Between a stirrup's hanging tube and each wooden arm there is a 3 mm space. The part that fills it must centre the tube on the stud, carry 500 N across (1,500 N once), and take a clamping force of 1,260 N endways.

Datum: the tube's end face, on the stud's axis. The tube is 14 mm in diameter, bored 11 mm for a depth of 7 mm, with a 0.5 mm chamfer at the mouth. The stud is 8 mm. The arm's face is 3 mm outward. It is flat for 22 mm front to back, but curves away from 4.8 mm below the axis. The wood bears 7 to 9 MPa.

A leather sleeve on the tube, 62 mm long and 11.2 mm in outside radius, must be kept off the arms. The strap running on that sleeve must not touch our part. Expect rain and sweat. We use 1,600 a year.

I make this a flanged bush in 304 stainless, turned from bar. Spigot, shoulder and bore come from one chucking, so they share an axis. It is then parted off and faced on the arm side.

The flange is 3 mm thick and 19 mm in diameter. It needs to be wide, to spare the wood, but its 9.5 mm radius must stay under the strap at 11.2 mm. Where the arm curves away it has no backing, so about 160 mm² bears at first. 1,260 N on that is about 8 MPa, within the wood's range but with nothing to spare. The flange also stands 2.5 mm proud of the tube all round, which stops the sleeve.

The spigot is 10.95 mm in diameter and 6 mm long, so it enters the tube with 0.05 mm of play and stops 1 mm short of the bore's end. An 8.1 mm bore slides on the stud. Outer edges are broken 0.3 mm.

The part in OpenSCAD (millimetres):

```openscad
// Collar. The shoulder that bears on the tube is at z = 0, the face against the arm above it.

$fn = 96;

SOCKET_D = 11;
COLLAR_D = 19;
COLLAR_T = 3;
SPIGOT_D = SOCKET_D - 0.05;  // centres the tube on the stud
SPIGOT_L = 6;
COLLAR_BORE = 8.1;
EDGE = 0.3;

module collar() {
    rotate_extrude()
        polygon([
            [COLLAR_BORE / 2, -SPIGOT_L],
            [SPIGOT_D / 2 - EDGE, -SPIGOT_L],
            [SPIGOT_D / 2, -SPIGOT_L + EDGE],
            [SPIGOT_D / 2, 0],
            [COLLAR_D / 2 - EDGE, 0],
            [COLLAR_D / 2, EDGE],
            [COLLAR_D / 2, COLLAR_T - EDGE],
            [COLLAR_D / 2 - EDGE, COLLAR_T],
            [COLLAR_BORE / 2, COLLAR_T]
        ]);
}

collar();
```
